This jaw carries one finger of a two-jaw air gripper; 3,000 a year. Datum: gripper centre on the body's top face, jaw closed. It slides 4.3 mm along +X; a twin fills −X.

- Rails: tongues with tips at Y ±5.4, Z 1.8 to 5.2, ending at X 24.5.
- Driver: rises 4.3 mm to open the jaw. Its 45° ramp falls outward through (7.1, 0, 0). Under the ramp's back lie ribs 2.5 mm thick, 7.6 mm wide, on a 3.4 mm blade, ending 1.3 mm downhill. They also pull the jaw closed, with 428 N square to the ramp.
- Body: recess 12 mm wide, 3 mm deep, to X 16.
- Cover: reaches X 4.4; the open jaw must still meet it. Tunnel 14.3 mm wide, to Z 7.75.
- Finger: M3 at X 15.75 and 22.75; keys 4.5 x 1 mm crossing at the first, from X 9; 270 N either way, 20 mm up.

Greased, indoors.

The jaw must slide on its sides and be driven from below, under a 7.75 mm ceiling. I make it an I section 13.8 mm wide with its top at Z 7.5. The side grooves are 3.45 mm high for the 3.4 mm tongues.

A keel reaches down to Z −2.8 and holds a T-slot, 8 mm wide with a 4.2 mm neck, that takes the ribs with 0.06 mm of play. The slot lies inside the web, so head and feet stay whole. With the jaw open, 2.4 mm of rib bears on its lips, and the 1.375 mm walls beside it are weakest: 214 N at 1.74 mm bends a 2.4 mm strip to about 490 MPa, and its direct pull adds 65. That makes about 560 MPa, where the hardened steel's core yields near 600: it holds, with little to spare.

The tail starts at X 0.1, so it still meets the cover's edge when open.

It is milled from 16MnCr5, case hardened for the sliding faces, ground, and nickel plated outside. Cutter and wheel run through the open slot.

The part in FreeCAD (millimetres):

```python
"""Jaw. The jaw of the +X side, closed, about the gripper's centre."""

from math import cos, radians, sin, tan
import FreeCAD as App
import Part
from FreeCAD import Vector

M2, M3, M4, M5 = 2, 3, 4, 5
TAP_DRILL = {M2: 1.6, M3: 2.5, M4: 3.3, M5: 4.2}
DRILL_POINT = 118
MOUTH = 0.1  # countersink at tapped mouths
RAIL_H = 5.2
TONGUE_Y, TONGUE_Z = 5.4, 1.8
JAW_W, JAW_TOP, JAW_END, JAW_EDGE = 13.8, 7.5, 25.5, 0.25
KEY_W, KEY_FLOOR, KEY_START = 4.5, 6.4, 6.1  # crossed grooves that locate the finger
FINGER_HOLE_X, FINGER_HOLE_PITCH = 15.75, 7
FINGER_THREAD, FINGER_DRILL = 4, 4.8  # depths
GUIDE_PLAY, FOOT_Z = 0.05, 0.2  # the rails' nickel takes 0.01 of the play
TAIL_X = 0.1  # inner end, under the cover
KEEL_W, KEEL_Z, KEEL_END, ROOT_R = 11, -2.8, 8.5, 0.5
SLOT_W, NECK_W, LIP_T, RAMP_PLAY = 8, 4.2, 2.4, 0.06  # T-slot for the driver's ramp
RAMP_ANGLE, RAMP_X = 45, 7.1  # at 45 degrees jaw and piston travel alike
LIP_START, RAMP_END = -7.2, 1.3  # square ends of the lips and ribs
RUN_OUT = 1  # of the cut that ends the keel, behind the T-slot's floor
RIB_T = 2.5
WEB_W = 2 * TONGUE_Y - GUIDE_PLAY
FOOT_TOP, HEAD_Z = TONGUE_Z - GUIDE_PLAY / 2, RAIL_H + GUIDE_PLAY / 2
RAMP_WAY = Vector(cos(radians(RAMP_ANGLE)), 0, -sin(radians(RAMP_ANGLE)))
RAMP = App.Placement(Vector(RAMP_X, 0, 0),
                     App.Rotation(RAMP_WAY, Vector(0, -1, 0), Vector(RAMP_WAY.z, 0, -RAMP_WAY.x), "XYZ"))  # back of the +X ramp; its z points into the driver
TOL = 1e-4


def point_length(d):
    """Length of a twist drill's point."""
    return d / 2 / tan(radians(DRILL_POINT / 2))


def turned(outline):
    """A round body from its half section (radius, z)."""
    points = [Vector(r, 0, z) for r, z in outline]
    face = Part.Face(Part.makePolygon(points + points[:1]))
    return face.revolve(Vector(0, 0, 0), Vector(0, 0, 1), 360)


def blind_hole(d, depth, drill_d, drill_depth, mouth, flat=False):
    """A tapped or reamed hole down from z = 0, with its countersink, pilot hole and drill point or flat floor."""
    return turned([(0, 0), (0, -drill_depth - (0 if flat else point_length(drill_d))), (drill_d / 2, -drill_depth),
                   (drill_d / 2, -depth), (d / 2, -depth), (d / 2, -mouth), (d / 2 + mouth, 0)])


def tapped_hole(size, depth, drill_depth, flat=False):
    return blind_hole(size, depth, TAP_DRILL[size], drill_depth, MOUTH, flat)


def ramp_box(length, width, height, x, z):
    """A box from x along the ramp and z under its back, centred across it."""
    return Part.makeBox(length, width, height, Vector(x, -width / 2, z))


finger_hole = tapped_hole(M3, FINGER_THREAD, FINGER_DRILL)
jaw = Part.makeBox(JAW_END - TAIL_X, JAW_W, JAW_TOP - FOOT_Z, Vector(TAIL_X, -JAW_W / 2, FOOT_Z))
jaw = jaw.makeChamfer(JAW_EDGE, [e for e in jaw.Edges if e.CenterOfMass.x > JAW_END - TOL
                                 and abs(e.CenterOfMass.y) > JAW_W / 2 - TOL])

# Crossed key grooves leave the pads
cross_key = Part.makeBox(KEY_W, JAW_W, JAW_TOP - KEY_FLOOR,
                         Vector(FINGER_HOLE_X - KEY_W / 2, -JAW_W / 2, KEY_FLOOR))
key_r = KEY_W / 2
key_end = Part.Arc(Vector(KEY_START + key_r, key_r, KEY_FLOOR), Vector(KEY_START, 0, KEY_FLOOR),
                   Vector(KEY_START + key_r, -key_r, KEY_FLOOR)).toShape()
key_sides = Part.makePolygon([Vector(KEY_START + key_r, -key_r, KEY_FLOOR), Vector(JAW_END, -key_r, KEY_FLOOR),
                              Vector(JAW_END, key_r, KEY_FLOOR), Vector(KEY_START + key_r, key_r, KEY_FLOOR)])
long_key = Part.Face(Part.Wire([key_end] + key_sides.Edges)).extrude(Vector(0, 0, JAW_TOP - KEY_FLOOR))
jaw = jaw.cut(cross_key).cut(long_key).removeSplitter()
jaw = jaw.makeChamfer(JAW_EDGE, [e for e in jaw.Edges if e.CenterOfMass.z > JAW_TOP - TOL
                                 and e.CenterOfMass.x > TAIL_X + TOL])
for x in (FINGER_HOLE_X, FINGER_HOLE_X + FINGER_HOLE_PITCH):
    jaw = jaw.cut(finger_hole.translated(Vector(x, 0, KEY_FLOOR)))

# Grooves for the rails' tongues
groove_w = JAW_W - WEB_W
for y in (JAW_W / 2, -JAW_W / 2):
    jaw = jaw.cut(Part.makeBox(JAW_END, groove_w, HEAD_Z - FOOT_TOP, Vector(0, y - groove_w / 2, FOOT_TOP)))

# Keel with a radius at its root
keel = Part.makeBox(KEEL_END - TAIL_X, KEEL_W, FOOT_Z - KEEL_Z, Vector(TAIL_X, -KEEL_W / 2, KEEL_Z))
jaw = jaw.fuse(keel).removeSplitter()
jaw = jaw.makeFillet(ROOT_R, [e for e in jaw.Edges if abs(e.CenterOfMass.z - FOOT_Z) < TOL
                              and abs(e.CenterOfMass.y) < KEEL_W / 2 + ROOT_R
                              and TAIL_X + TOL < e.CenterOfMass.x < JAW_END / 2])

# Slanted face over the lips, and the two cuts that end them square
slant = ramp_box(JAW_END, JAW_W, JAW_TOP, -JAW_END / 2, RIB_T + LIP_T)
lip_cut = ramp_box(JAW_TOP, JAW_W, JAW_TOP, LIP_START - JAW_TOP, RIB_T - ROOT_R)
lip_cut = lip_cut.makeFillet(ROOT_R, [e for e in lip_cut.Edges if abs(e.Length - JAW_W) < TOL])
keel_cut = ramp_box(JAW_TOP, JAW_W, JAW_TOP, RAMP_END, -RUN_OUT)
for tool in (slant, lip_cut, keel_cut):
    jaw = jaw.cut(tool.transformed(RAMP.toMatrix()))
jaw = jaw.removeSplitter()

# T-slot, open at both ends and inside the web, so that head and feet run the whole length
head = ramp_box(2 * JAW_END, SLOT_W, RIB_T + RAMP_PLAY, -JAW_END, -RAMP_PLAY / 2)
neck = ramp_box(2 * JAW_END, NECK_W, JAW_TOP, -JAW_END, 0)
jaw = jaw.cut(head.fuse(neck).removeSplitter().transformed(RAMP.toMatrix())).removeSplitter()

result = jaw
Part.show(result)
```
